Between four moving finger seats, the front of a gripper is open to its wedge. A cover is wanted that keeps the wedge from falling out and larger dirt from falling in. Depths are from the gripper's front face.

- The body offers a round seat, 35.8 mm in diameter and 2 deep, over a 23 mm cavity.
- It has four M2.5 threads at radius 14, midway between the seats.
- The finger seats are 7.98 wide, at 90°. Closed, their inner ends are at radius 10; they move 4 mm outward from there and stand above the front face. From each, a tongue of the same piece runs 7.6 mm further inward, with its top 3.7 mm deep.
- In use the wedge comes no nearer than 2.5 mm.
- During assembly the piston is pushed onto the wedge from behind, and the cover takes that push.
- Nothing may stand above the front face.

2,000 are made a year, for dry indoor use.

The cover carries no working load, only a push by hand during assembly, so flat sheet is enough. Stainless 304, 2 mm thick, fills the seat flush and needs no coating after cutting.

The outline is laser-cut: a 35.2 mm disc with four slots, each 9 mm wide and starting at radius 9.2. That leaves 0.5 mm beside each finger seat and 0.8 mm behind it when closed. Wider gaps would let in more dirt. Open, the gap behind a seat grows to 4.8 mm, but the seat's tongue then lies under it, 1.7 mm below the cover, and stops larger dirt. Between neighbouring slots at least 6.6 mm of metal joins each screwed lobe to the middle.

The four 2.9 mm screw holes are countersunk to 5.6 mm, so the heads don't stand above the face. The disc is 0.6 mm smaller than its seat, and the screws place it. Its corners are rounded.

The part in FreeCAD (millimetres):

```python
"""Front plate. Origin on its underside, 2 mm below the gripper's front face; +Z points out of the gripper."""

from math import hypot
import FreeCAD as App
import Part
from FreeCAD import Vector

JAWS = 4
SEAT_W = 8
JAW_R = 20
JAW_L = 20
PLATE_D, PLATE_T, PLATE_CORNER = 35.2, 2, 1
PLATE_GAP, PLATE_END_GAP = 0.5, 0.8  # beside a jaw, and behind it when closed
SCREW_HEAD_D = 5.6
SCREW_HOLE_D = 2.9
SCREW_R = 14
SCREW_ANGLE = 45


def polar(shape, start=0):
    """Copies of a shape around Z, one per jaw."""
    return [shape.rotated(Vector(0, 0, 0), Vector(0, 0, 1), start + i * 360 / JAWS) for i in range(JAWS)]


def upright_edges(shape):
    """The edges centred at half the plate's thickness."""
    return [e for e in shape.Edges if abs(e.CenterOfMass.z - PLATE_T / 2) < 1e-4]


plate = Part.makeCylinder(PLATE_D / 2, PLATE_T)
slot_w = SEAT_W + 2 * PLATE_GAP
slot = Part.makeBox(JAW_L, slot_w, PLATE_T, Vector(JAW_R - JAW_L / 2 - PLATE_END_GAP, -slot_w / 2, 0))
for s in polar(slot):
    plate = plate.cut(s)

inner = [e for e in upright_edges(plate) if hypot(e.CenterOfMass.x, e.CenterOfMass.y) < SCREW_R]
plate = plate.makeFillet(PLATE_GAP, inner)
outer = [e for e in upright_edges(plate) if hypot(e.CenterOfMass.x, e.CenterOfMass.y) > SCREW_R]
plate = plate.makeFillet(PLATE_CORNER, outer)

hole = Part.makeCylinder(SCREW_HOLE_D / 2, PLATE_T, Vector(SCREW_R, 0, 0))
sink_depth = (SCREW_HEAD_D - SCREW_HOLE_D) / 2  # 90 degree countersink
sink = Part.makeCone(SCREW_HOLE_D / 2, SCREW_HEAD_D / 2, sink_depth, Vector(SCREW_R, 0, PLATE_T - sink_depth))
for s in polar(hole, SCREW_ANGLE) + polar(sink, SCREW_ANGLE):
    plate = plate.cut(s)

result = plate
Part.show(result)
```
